Please design the front frame of a toy safe. It closes the front of a rectangular tube and surrounds the door.

Datum: the door's front face, at the centre of the door.
- Tube: 118.8 × 178.8 mm outside, corner radius 10.4, front edge 7 mm behind the datum. The frame must be fixed to it permanently.
- Door: 91 × 151 mm, wanting 1.2 mm of bare gap all round. It swings 180 degrees about an upright axis 43.8 mm to the right and 1.5 mm in front, and must then come to rest on the frame.
- A latch strip 80 mm long on the left and two hinge brackets on the right press forward on the frame's back, beside the opening, with up to 39 N and 27 N each.

Stay within 135 × 195 mm outside. Children handle it indoors; it gets 0.08 mm of paint. 200,000 a year.

A frame with a raised rim, a flat land and a skirt is one shallow draw, so I make it from 0.5 mm DC01 steel: blank, draw, restrike, trim. At 200,000 a year the tools pay.

The rim's height follows from the hinge. Turned 180 degrees about an axis 1.5 mm in front, the door's face ends 3 mm in front of the datum, so the crest stands 3 mm proud and the door lies on it. The land is level with the door's face, and its back takes the latch strip and hinge brackets.

The cap is 20 mm deep in all. Its skirt laps the tube by 10 mm with 0.1 mm of play a side, which gives room for spot welds. Outside it measures 120 × 180 mm with 11 mm corners. The rim has a 6 mm outer radius and a 45 degree inner slope, and the root radius of 1.5 mm is three thicknesses, so the sheet draws round it.

The 93.4 × 153.4 mm opening is pierced last, burr inward, and its edge is brushed before painting.

CAD program (CadQuery, mm):

```python
"""Front cap."""

from math import radians, tan
import cadquery as cq

WIDTH = 120
HEIGHT = 180
CORNER_R = 11
CAP_DEPTH, RIM_R, RIM_H, RIM_W = 20, 6, 3, 7.5
RIM_SLOPE, RECESS_R, CREST_R, ROOT_R = 45, 5.5, 3, 1.5
SHELL_T = 0.5
DOOR_W, DOOR_H, DOOR_GAP, OPENING_R = 91, 151, 1.2, 1


def rounded_rect(width, height, radius):
    return cq.Sketch().rect(width, height).vertices().fillet(radius)


def cap_form(inset):
    """The outside of a cap (inset 0) or its inside (inset SHELL_T), as a solid. The land is z = 0."""
    mouth = RIM_W - inset * tan(radians(RIM_SLOPE / 2))
    top = cq.Workplane("XY", origin=(0, 0, RIM_H - inset))
    recess = top.placeSketch(
        rounded_rect(WIDTH - 2 * mouth, HEIGHT - 2 * mouth, RECESS_R + RIM_W - mouth)
    ).extrude(-RIM_H, taper=RIM_SLOPE)
    form = (
        top.placeSketch(rounded_rect(WIDTH - 2 * inset, HEIGHT - 2 * inset, CORNER_R - inset))
        .extrude(inset - CAP_DEPTH)
        .faces(">Z")
        .edges()
        .fillet(RIM_R - inset)
        .cut(recess)
    )
    crest = form.faces(">Z").val()
    form = form.newObject(crest.innerWires()[0].Edges()).fillet(CREST_R - inset)
    return form.faces("|Z").faces(">Z[-2]").edges().fillet(ROOT_R + inset)


def make_rear_cap():
    return cap_form(0).cut(cap_form(SHELL_T))


opening = (
    cq.Workplane("XY")
    .placeSketch(rounded_rect(DOOR_W + 2 * DOOR_GAP, DOOR_H + 2 * DOOR_GAP, OPENING_R))
    .extrude(-SHELL_T)
)

result = make_rear_cap().cut(opening)
```
